We need the piece that stops a panel-mounted rotary switch from turning in its panel. Measure from the shaft axis and from this piece's panel-side face.

- The panel's back face lies 2.9 mm in front. The panel is 1.5 to 2.5 mm thick and has a 3.5 mm round hole at 13.5 mm radius.
- A bushing with a 9.0 mm stem passes through the centre and is peened over behind.
- Two 2.84 mm screws pass through at 13.1 mm radius, on opposite sides, at 90° to the panel hole's direction. Their 5.0 mm heads bear on the front face.
- A flat 1.2 mm plate lies against the back.

Forcing the knob against its end stop puts 0.8 N·m into this piece through screws and bushing, and it must pass that to the panel hole. Stay inside a 45 mm circle. Indoor use; 20,000 a year.

The torque becomes 0.8 N·m / 13.5 mm = 59 N sideways on whatever enters the panel hole. A lug bent from the plate itself does this without a joint.

The plate is 0.8 mm DC01 sheet, stamped and bent. The lug is 3.2 mm wide, 3.3 mm corner to corner, so it enters the 3.5 mm hole. It reaches 6.0 mm forward, through the thickest panel. Its root is widened to 4.8 mm and ends 0.3 mm short of the panel.

The bend is the weak place. With the load in the middle of a 2.5 mm panel, 59 N × 4.55 mm twists the 4.8 × 0.8 mm section to about 290 MPa in shear, too much for soft sheet. The plate is therefore case-hardened, then zinc plated. A torque test has to confirm it.

The outline is a 16.2 mm radius cut to 25 mm across. It leaves 1.6 mm, two thicknesses, outside each 3.0 mm screw hole, and the lug starts from a straight edge.

The model, in OpenSCAD:

```openscad
// Lug plate.

$fn = 96;

STRUT_R = 13.1;
STRUT_HOLE = 3.0;
PLATE_R = 16.2;
PLATE_HOLE = 9.1;
LUG_PLATE_T = 0.8;
LUG_PLATE_W = 25;
// standard 3.2 mm locating lug at 13.5 mm radius, for a 3.5 mm panel hole
KEY_W = 3.2;
KEY_L = 6.0;
KEY_BEND = 0.6;
KEY_ROOT_W = 4.8;
KEY_ROOT_L = 2.6;

eps = 0.01;

module lug_plate_outline() {
    offset(r = 1) offset(delta = -1)
        intersection() {
            circle(PLATE_R, $fn = 360);
            square([3 * PLATE_R, LUG_PLATE_W], center = true);
        }
}

// The locating lug from the end of its bend: a shoulder, then the tongue that enters the panel.
module key_outline() {
    root = KEY_ROOT_L - KEY_BEND;
    tip = KEY_L - KEY_BEND;
    fillet = 0.35;

    intersection() {
        offset(r = -fillet) offset(delta = fillet)
            offset(r = fillet) offset(delta = -fillet) {
                // starts below the root line, which keeps its corners sharp
                translate([-KEY_ROOT_W / 2, -1]) square([KEY_ROOT_W, root + 1]);
                translate([-KEY_W / 2, -1]) square([KEY_W, tip + 1]);
            }
        translate([-KEY_ROOT_W, 0]) square([2 * KEY_ROOT_W, KEY_L]);
    }
}

module holes() {
    circle(d = PLATE_HOLE);
    for (x = [STRUT_R, -STRUT_R])
        translate([x, 0]) circle(d = STRUT_HOLE);
}

module plate() {
    linear_extrude(LUG_PLATE_T)
        difference() {
            lug_plate_outline();
            holes();
        }
}

// Quarter turn from the plate's edge down to the key, reaching eps into both.
module bend() {
    inner = KEY_BEND;
    outer = KEY_BEND + LUG_PLATE_T;
    step = 90 / 24;

    translate([0, LUG_PLATE_W / 2, -KEY_BEND])
        rotate([90, 0, 90])
            linear_extrude(KEY_ROOT_W, center = true)
                polygon(concat(
                    [[-eps, inner], [-eps, outer]],
                    [for (i = [0:24]) outer * [sin(i * step), cos(i * step)]],
                    [[outer, -eps], [inner, -eps]],
                    [for (i = [0:24]) inner * [cos(i * step), sin(i * step)]]
                ));
}

module key() {
    translate([0, LUG_PLATE_W / 2 + KEY_BEND, -KEY_BEND])
        rotate([-90, 0, 0])
            linear_extrude(LUG_PLATE_T)
                key_outline();
}

union() {
    plate();
    bend();
    key();
}
```
